Once a second, this rocking arm in a crimping applicator lets a claw ride back over the terminal strip, then presses it into a carrier hole and pushes the strip to the right with up to 17 N. From its 4 mm pivot pin, held in a fork 9.12 mm wide, the claw's head spans 17.8 to 25 mm to the right with its top face 3.2 mm below, and the claw's tip is 19.1 mm below; a spring of 0.6 mm wire hooks on 29.5 mm to the left and pulls up with about 6 N. The fork's roof is 7 mm above the pin and reaches 9 mm to each side, and the arm must turn 25° nose-up beneath it; a fixed cover lies 8.5 mm below the pin, where the arm rests about 7° nose-up. The pin is greased each shift, and 1,000 arms a year are needed.

The spring pulls one end up to hold the claw down at the other: with the arm at rest, 6 × 29 / 27 = 6.4 N at the tip. That makes the arm a two-sided rocker, 61 mm long.

Its tail slopes upward. A tail level with the 5.2 mm deep underside would dip about 9 mm below the pin at 7° nose-up and hit the cover. The top edge falls towards the nose and so clears the fork's roof.

The arm is 9 mm thick. With 0.03 mm of play on the pin, the claw's tip, 31.5 mm from the pin's axis, can swing 0.03 × 31.5 / 9 = 0.105 mm across the strip to either side. The fork leaves the arm (9.12 − 9) / 2 = 0.06 mm each way besides, so the tip wanders 0.17 mm to either side at most.

The claw's head sits in a notch between two shoulders, which keep it from turning on the one M3 screw that holds it. At that screw's hole the arm carries 17 × 17.6 / (5.6 × 3.5² / 6) = 26 MPa. The part is milled from C45 and hardened, and its bore is ground, because it turns on a hard pin at every stroke.

The model, in build123d:

```python
"""Pawl arm."""

from typing import NamedTuple
from build123d import *

BACK = (0, 1, 0)
DOWN = (0, 0, -1)
CUT = Mode.SUBTRACT
PITCH = {3: 0.5, 4: 0.7, 5: 0.8, 6: 1, 8: 1.25}  # ISO metric coarse
CLEAR = {3: 3.4, 4: 4.5, 5: 5.5, 6: 6.6}
FINE = 0.03
PLAY = 0.06
EDGE, DRILL_POINT = 0.5, 0.3


class Holes(NamedTuple):
    at: list  # middles of the mouths
    along: tuple
    d: float
    depth: float
    kind: str = "through"  # any of: through, tap, ream, grind, flat, blind
    counterbore: tuple = None  # diameter, depth
    countersink: float = None


HOOK_D = 2.5
PAWL_Y = (-2.5, 6.5)
PIN_D = 4
PAWL_MID = sum(PAWL_Y) / 2
CLAW_X = (17.8, 25)
CLAW_TOP = -3.2
NOSE_TOP = 0.3
PAWL = [(-32.5, 7.6), (-32.5, 5.7), (3, -5.2, 10), (CLAW_X[0] - PLAY, -5.2), (CLAW_X[0] - PLAY, CLAW_TOP), (CLAW_X[1], CLAW_TOP),
        (CLAW_X[1], -4.6), (28.5, -4.6), (28.5, -1.4), (27, NOSE_TOP), (18, NOSE_TOP, 3.2), (16, 1.8)]
TAIL_HOOK = (-29.5, 4.2, 7.4)
PAWL_HOLES = {"pin": Holes([(0, PAWL_Y[0], 0)], BACK, PIN_D + FINE, PAWL_Y[1] - PAWL_Y[0], "grind through"),
              "claw screw": Holes([(sum(CLAW_X) / 2, PAWL_MID, NOSE_TOP)], DOWN, CLEAR[3], NOSE_TOP - CLAW_TOP),
              "spring": Holes([TAIL_HOOK], DOWN, HOOK_D, 3)}


def front(y):
    """Sketch plane (x, z) whose normal points to the front."""
    return Plane.XZ.offset(-y)


def outline(points):
    """A polygon; the third number of a corner is its radius."""
    with BuildSketch() as sketch:
        Polygon(*[p[:2] for p in points], align=None)
        for x, y, radius in (p for p in points if len(p) == 3):
            fillet(sketch.vertices().sort_by_distance((x, y))[0], radius)
    return sketch.sketch


def plate(points, y0, y1, mode=Mode.ADD):
    extrude(front(y0) * outline(points), y1 - y0, dir=BACK, mode=mode)


def rod(d, z0, z1, mode=Mode.ADD):
    with Locations((0, 0, (z0 + z1) / 2)):
        Cylinder(d / 2, z1 - z0, mode=mode)


def turned(profile, mode=Mode.ADD):
    """Revolves (diameter, z) points about the z axis."""
    points = [(0, profile[0][1]), *[(d / 2, z) for d, z in profile if d], (0, profile[-1][1])]
    with BuildPart() as body:
        revolve(Plane.XZ * outline(points), Axis.Z)
    add(body.part, mode=mode)


def facing(point, way):
    return Plane(point, z_dir=way).location


def drill(table):
    for h in table.values():
        with Locations(*[facing(p, h.along) for p in h.at]):
            rod(h.d, -EDGE, h.depth, CUT)
            if h.kind == "tap":
                rod(h.d - PITCH[h.d], 0, h.depth + 2 * PITCH[h.d], CUT)
            if h.kind == "blind":
                turned([(h.d, h.depth), (0, h.depth + DRILL_POINT * h.d)], CUT)
            if h.counterbore:
                rod(h.counterbore[0], 0, h.counterbore[1], CUT)
            if h.countersink:
                turned([(h.countersink, 0), (0, h.countersink / 2)], CUT)


with BuildPart() as pawl:
    plate(PAWL, *PAWL_Y)
    drill(PAWL_HOLES)

result = pawl.part
```
